- The lower layer of an underwater vehicle's float, for 300 m depth (30 bar).
- Net lift in sea water: 120 to 145 N, centred 70 to 100 mm ahead of the datum, as an arm weighs down the bow.
- Datum: x aft and y sideways from the vehicle's middle, z up from its soles, in mm.
- Side plates stand at y ±277. The upper float layer lies on top at z 396.
- Beams cross below, tops at z 338: 30 wide at x −290 and 315, 40 wide at x 30.
- A thruster and the ring that carries it fill a circle of 102 radius about (40, 0), with lifting lugs at (80, ±94).
- A camera's flange rises to z 325 at the middle, from x −397 to −373.
- A transom stands from x 439.
- Two 10 mm sleeves pass through at (−290, ±112).
- Two a year.

The foam must bear 30 bar by itself, so it is closed-cell PVC of 250 kg/m³, which crushes at 50. A router cuts it from board, and it is painted all over.

The block is 847 × 540 × 74 mm, with 7 mm to each side plate and to the transom. One opening, 467 × 415 mm, does two jobs. It clears thruster and lugs, and it takes foam away aft of the middle, so that the lift's centre lies about 85 mm ahead of the datum. Some 17.6 l remain, and 17.6 × (1.025 − 0.25) × 9.81 gives 134 N.

A curved notch, 62 mm deep, keeps the bow clear of the camera's flange. Grooves 16 mm deep and 2 mm wider than the beams let the block sit down over them, and they also hold it fore and aft. The sleeves get 10.5 mm holes.

CAD program (CadQuery, mm):

```python
"""Float block."""

import cadquery as cq

MID_X = 30
AFT_X = 315
BAR_W = 30
BAR_H = 20
BEAM_Z = 328
BEAM_X = (-290, AFT_X)
STUD_Y = 112
FLOAT_Z = 396
FLOAT_HORN = 238
BLOCK_X, BLOCK_W, BLOCK_Z, BLOCK_NOTCH = (-415, 432), 540, 322, 62
BLOCK_OPENING = (-65, 402, 415)  # bow, stern and width: with this foam, oil and cables the vehicle weighs 77 kg, displaces 76 l, and is about 5 N buoyant at sea
SLEEVE_D = 10


def pair(x, y):
    return [(x, -y), (x, y)]


STUDS = [spot for x in BEAM_X for spot in pair(x, STUD_Y)]


def float_block(bow, stern, width, notch, horn, z, height):
    return (
        cq.Workplane("XY", origin=(0, 0, z))
        .moveTo(bow, horn)
        .lineTo(bow, width / 2)
        .lineTo(stern, width / 2)
        .lineTo(stern, -width / 2)
        .lineTo(bow, -width / 2)
        .lineTo(bow, -horn)
        .threePointArc((bow + notch, 0), (bow, horn))
        .close()
        .extrude(height)
        .edges("|Z")
        .fillet(15)
    )


BEAM_TOP = BEAM_Z + BAR_H / 2
BEAM_GROOVES = [*((x, BAR_W + 2) for x in BEAM_X), (MID_X, 2 * BAR_H + 2)]

bow, stern, width = BLOCK_OPENING
base = cq.Workplane("XY", origin=(0, 0, BLOCK_Z))

block = float_block(*BLOCK_X, BLOCK_W, BLOCK_NOTCH, FLOAT_HORN, BLOCK_Z, FLOAT_Z - BLOCK_Z)
opening = (
    base.center((bow + stern) / 2, 0)
    .rect(stern - bow, width)
    .extrude(FLOAT_Z - BLOCK_Z)
    .edges("|Z")
    .fillet(30)
)
block = block.cut(opening)
for x, wide in BEAM_GROOVES:
    groove = (
        cq.Workplane("XY", origin=(x, 0, BLOCK_Z))
        .rect(wide, BLOCK_W)
        .extrude(BEAM_TOP - BLOCK_Z)
    )
    block = block.cut(groove)
sleeves = (
    cq.Workplane("XY", origin=(0, 0, BLOCK_Z))
    .pushPoints(STUDS[:2])
    .circle((SLEEVE_D + 0.5) / 2)
    .extrude(FLOAT_Z - BLOCK_Z)
)
block = block.cut(sleeves)

result = block
```
